A spraying drone stands on two of these frames, front and rear; each joins a left and a right foot and hangs from the body.

Positions are (across from the middle, outward fore or aft from the top bar, height above the floor), in mm. All sleeves have a 28.6 bore.

- Body: two sleeves, 26 long, at (±118, 0, 331). An M5 bolt crosses each fore and aft, dipping 1° outward.
- Side rails, fore and aft: sleeves centred on (±205, 51, 190). M5 bolts 52 above and 18 below that point along the leg, square to leg and rail. Each sleeve reaches 62 up the leg.
- Feet: leg axis aimed at (±231, 114, 19), with M5 bolts 48 and 86 up the leg, in the same direction. The sleeves take the tube from 26 to 96 up the leg.
- Hard landing: 950 N upward on each foot.
- Wet stubble and crop chemicals.
- 6,000 a year.

The points at rail and foot lie on one straight line per leg, so a single tube with two bends connects everything without a weld. The sleeves call for 1⅛ inch tube, 28.575 mm.

The legs lean outward by 20° fore or aft and splay by 8° within the hoop's plane. The bend radius is 60 mm: each bend starts 131.8 mm from the middle, just beyond the body sleeve's end at 131 mm. A 70 mm radius would run into the sleeve. As 60 mm is only about twice the diameter, 6061 is bent soft, then solution-treated, quenched and aged to T6. Ageing alone would leave it soft.

At the body sleeve's edge a foot gives 950 N × 100 mm = 95 N m of bending and up to 950 N × 114 mm = 108 N m of twist. A 1.5 mm wall then bears about 160 MPa, against about 276 MPa.

The ten bolt holes, 5.5 mm, are drilled in a jig after the heat treatment, so that the scatter of bending and quenching does not shift them. Anodising follows.

CAD program (CadQuery, mm):

```python
"""Leg hoop, drawn in the XZ plane. The origin is the middle of the top bar's axis: x across, y outward, z up the hoop's plane.

On the drone the origin is 331 above the floor, and the hoop is turned 20 degrees about x, so that its feet stand outward."""

import math
import cadquery as cq

DRAFT = 1  # degrees, the usual one on moulded and cast faces
CLEAR = {2.5: 2.9, 3: 3.4, 4: 4.5, 5: 5.5, 6: 6.6, 8: 9}  # clearance holes
BOTH = (1, -1)
HOOP_Z = 331
HANGER_X = 118
LEG_D, LEG_WALL, HOOP_X, HOOP_BEND = 28.575, 1.5, 184, 60  # 1 1/8 inch tube
LEG_RAKE, LEG_SPLAY = 20, 8  # the hoop's plane from upright; each leg in that plane
RAIL_Z = 190
SHOE_R = 19
TEE_BOLTS = (52, -18)
FOOT_BOLTS = (48, 86)


def polar(radius, angle):
    return radius * math.cos(math.radians(angle)), radius * math.sin(math.radians(angle))


LEG_DOWN = cq.Vector(math.sin(math.radians(LEG_SPLAY)), 0, -math.cos(math.radians(LEG_SPLAY)))  # the right leg, in the hoop's plane


def leg_length(z):
    """From the hoop's corner to a height."""
    return (HOOP_Z - z) / math.cos(math.radians(LEG_RAKE)) / -LEG_DOWN.z


LEG_LENGTH = leg_length(SHOE_R) - 26


def on_leg(length):
    """A point (x, z) on the right leg's axis, at a length from the hoop's corner."""
    return HOOP_X + LEG_DOWN.x * length, LEG_DOWN.z * length


def through_leg(sx, z, along):
    """A bolt hole in the hoop's own frame: a point on the leg's axis and the way of the hole, across the plane of leg and rail."""
    x, height = on_leg(leg_length(z) - along)
    up = cq.Vector(-sx * LEG_DOWN.x, 0, -LEG_DOWN.z)
    inward = cq.Vector(0, *polar(-1, -LEG_RAKE))
    return cq.Vector(sx * x, 0, height), inward.cross(up).normalized()


HANGER_WAY = cq.Vector(0, *polar(1, -LEG_RAKE - DRAFT))
HOOP_HOLES = [
    *(through_leg(k, z, along) for k in BOTH for z, bolts in ((RAIL_Z, TEE_BOLTS), (SHOE_R, FOOT_BOLTS)) for along in bolts),
    *((cq.Vector(k * HANGER_X, 0, 0), HANGER_WAY) for k in BOTH),
]

foot = on_leg(LEG_LENGTH)
reach = HOOP_BEND * math.tan(math.radians(90 - LEG_SPLAY) / 2)  # from the corner to the ends of the bend
bend = on_leg(reach)
path = (
    cq.Workplane("XZ")
    .moveTo(-foot[0], foot[1])
    .lineTo(-bend[0], bend[1])
    .tangentArcPoint((-HOOP_X + reach, 0), relative=False)
    .lineTo(HOOP_X - reach, 0)
    .tangentArcPoint(bend, relative=False)
    .lineTo(*foot)
    .wire()
)

hoop = (
    cq.Workplane(cq.Plane(origin=(-foot[0], 0, foot[1]), xDir=(0, 1, 0), normal=(LEG_DOWN.x, 0, -LEG_DOWN.z)))
    .circle(LEG_D / 2)
    .circle(LEG_D / 2 - LEG_WALL)
    .sweep(path)
)
for at, way in HOOP_HOLES:
    drill = cq.Workplane(cq.Plane(origin=at, xDir=way.cross(cq.Vector(0, 0, 1)), normal=way))
    hoop = hoop.cut(drill.circle(CLEAR[5] / 2).extrude(LEG_D / 2 + 1, both=True))

result = hoop
```
